Batteries and electronics of an unmanned aircraft need a deck low in its nose. Sizes in mm: x from the middle plane, y from the nose tip.

1. It fits between two upright plywood webs with inner faces at x ±107, and between frames at y 344 and 1490. Two more frames carry it from below, at y 620 and 1040.
2. Two batteries of 14.5 kg, 165 wide and 197 long, stand at y 460 and 662. Two of about 1 kg, 151 wide and 65 long, stand at y 798 and 868. A 25 mm strap round each holds it to the deck.
3. A tray with 3 kg of electronics lies behind. It is held by M4 screws at x ±95, y 940, 1205 and 1465. Screw heads stand out below it within x ±82, y 930 to 1450.
4. Flight load: 3.8 g.
5. 20 a year.

At 3.8 g each large battery presses with 14.5 x 9.81 x 3.8 = 540 N, over a span of only 214 mm. Birch plywood of 6 mm is light, and it glues well to the webs and frames around it. Laser cutting makes every opening in one pass with no tool.

The panel is 213.8 x 1,128 mm, a glue line clear of the webs. Beside each battery are two slots of 6 x 28 mm, centred 2.9 mm outside its flanks, so the strap runs straight down and under. Windows 100 mm wide under the batteries save weight and leave wood under both edges of each.

Behind them one large window, x ±84 and y 925 to 1460, is there for the screw heads under the tray, so that it can lie flat. It clears them by 5 mm or more at its ends and by 2 mm at its sides. A window of x ±82 would leave them no room there, since they too reach to x ±82; a head that sits slightly off would catch on the edge and lift the tray. The wider one still leaves 3.5 mm of wood beside the tee nuts' 15 mm flanges. Six 5.5 mm holes take pronged tee nuts from below for the tray's screws.

The model, in CadQuery:

```python
"""Floor."""

import cadquery as cq

PLY = 6
BOND = 0.1  # glue line
KEEL_X = 110
WEBBING = (25, 1.2)
BIG_BATTERY = (165, 197, 170)
SMALL_BATTERY = (151, 65, 94)
BATTERIES = [("Survey", BIG_BATTERY, 460), ("Survey", BIG_BATTERY, 662), ("Flight", SMALL_BATTERY, 798), ("Starter", SMALL_BATTERY, 868)]  # with its y
TRAY = (103, 908, 1482)
TRAY_SCREWS = [(x, y) for x in (-95, 95) for y in (940, 1205, 1465)]
TEE_NUT = (5.5, 5.5, 15, 1)  # M4: barrel and its length, flange and its thickness


def rounded(width, y0, y1, radius):
    """A plate of the floor's thickness, centred on x = 0, with rounded corners."""
    return (
        cq.Workplane("XY", origin=(0, (y0 + y1) / 2, 0))
        .box(width, y1 - y0, PLY, centered=(True, True, False))
        .edges("|Z")
        .fillet(radius)
    )


def make_floor():
    """Between the keel webs, for the batteries and the tray.."""
    half = KEEL_X - PLY / 2 - BOND
    floor = rounded(2 * half, 356, 1484, 8)
    floor = floor.cut(rounded(168, TRAY[1] + 17, TRAY[2] - 22, 8))  # 2 mm clear of the screw heads on each side

    for _, size, y in BATTERIES:
        length = size[1] * 2 // 3
        floor = floor.cut(rounded(100, y - length / 2, y + length / 2, 20))

    slots = [(side * (size[0] / 2 + 2.9), y) for _, size, y in BATTERIES for side in (1, -1)]
    floor = floor.cut(cq.Workplane("XY").pushPoints(slots).rect(6, WEBBING[0] + 3).extrude(PLY))
    return floor.cut(cq.Workplane("XY").pushPoints(TRAY_SCREWS).circle(TEE_NUT[0] / 2).extrude(PLY))


result = make_floor()
```
